- Holds an 18 g DC motor in the open neck of its gearbox with at least 10 N, and lets it be changed without tools.
- Datum: the gearbox's output axis, x = 0; the motor lies along -x.
- Motor: rear face at x = -51.3, 15.1 mm over its flats, with a round boss behind, 10 mm wide and 2 mm high.
- Gearbox neck: 17.4 mm over its flats, ends at x = -38.
- Two hooks, one on each flat, 4 mm wide. Their holding faces are at x = -31.6 and look forward. 1.3 mm is free under their lips.
- Two solder tags leave one flat sideways near the rear, in channels. Their eyes, more than 7 mm from the middle, must stay free.
- Indoor use, some motor warmth.
- 40,000 a year.

An elastic loop takes up the length tolerances of motor and housing, which a rigid clip wouldn't. I mould it in TPU of 90 Shore A, 1.2 mm thick, so that it slips under the hooks' lips.

It passes round the motor's back and ends in a window on each flat. From back to hook it is moulded 18.4 mm long and fitted at 19.7 mm, a stretch of 7 %. The narrowest section is at the ring round the motor's boss, 3.8 x 1.2 mm. With a modulus of about 20 MPa each leg pulls about 20 x 0.07 x 4.6 = 6 N, so the motor is held with about 13 N. That has to be tested, also after months under stretch.

The ring keeps the strap from sliding off sideways. The band is 9.6 mm wide, which leaves the tags' eyes free. The window is 4.6 mm wide for the 4 mm hook.

CAD program (build123d, mm):

```python
"""Motor strap."""

from build123d import *

BOX_THICK = 18.8
NECK_END = -38
NECK_FLAT = 8.7
HOOK_X = -31.6
RUN_PLAY = 0.2
MOTOR_X = -26.3
MOTOR_FLATS = 15.1
MOTOR_LONG = 25
CAP_EDGE = 2.8
CAP_BOSS_D = 10
STRAP_THICK, STRAP_WIDE, STRAP_EYE_WIDE, STRAP_EYE_LONG, STRAP_BAR, STRAP_RING_D = 1.2, 9.6, 11, 10.5, 2.4, 14
STRAP_WINDOW_LONG, STRAP_WINDOW_WIDE, STRAP_CORNER, STRAP_CLEAR = 4.8, 4.6, 2, 0.3
BACK_STRETCH, HOOK_STRETCH = 0.6, 0.7  # it is moulded short at both ends in TPU of 90 Shore A, and pulls the motor home with 10 N or more
STRAP_BACK, STRAP_HOOK = MOTOR_X - MOTOR_LONG + BACK_STRETCH, HOOK_X - HOOK_STRETCH


def strap_loop(out, end):
    """The strap's course round the motor, so far outside its inner face, from the motor's back up to end."""
    with BuildSketch(Plane.XZ) as profile:
        upper = [(end, NECK_FLAT + out), (NECK_END - 1, NECK_FLAT + out), (STRAP_BACK - out, MOTOR_FLATS / 2 + STRAP_CLEAR + out)]
        Polygon(*upper, *[(x, -z) for x, z in upper[::-1]], align=None)
        fillet(profile.vertices().group_by(Axis.X)[0], CAP_EDGE + out)
    return profile.sketch


back, tip = STRAP_BACK, STRAP_HOOK + STRAP_BAR
with BuildPart() as outline:
    with BuildSketch():
        with Locations((tip - STRAP_EYE_LONG / 2, 0)):
            RectangleRounded(STRAP_EYE_LONG, STRAP_EYE_WIDE, STRAP_CORNER)
        with Locations((back - 2 * STRAP_THICK, 0)):
            Rectangle(HOOK_X - back, STRAP_WIDE, align=(Align.MIN, Align.CENTER))
        with Locations((STRAP_HOOK - STRAP_WINDOW_LONG / 2, 0)):
            Rectangle(STRAP_WINDOW_LONG, STRAP_WINDOW_WIDE, mode=Mode.SUBTRACT)
    extrude(amount=BOX_THICK, both=True)
    # Ring round the motor's rear boss
    with BuildSketch(Plane.YZ.offset(back)):
        Circle(STRAP_RING_D / 2)
    extrude(amount=2 * STRAP_THICK, both=True)
    with BuildSketch(Plane.YZ.offset(back)):
        Circle((CAP_BOSS_D + RUN_PLAY) / 2)
    extrude(amount=2 * STRAP_THICK, both=True, mode=Mode.SUBTRACT)
with BuildPart() as strap:
    extrude(strap_loop(STRAP_THICK, tip + 1), amount=STRAP_RING_D, both=True)
    extrude(strap_loop(0, tip + 2), amount=STRAP_RING_D, both=True, mode=Mode.SUBTRACT)
    add(outline.part, mode=Mode.INTERSECT)

result = strap.part
```
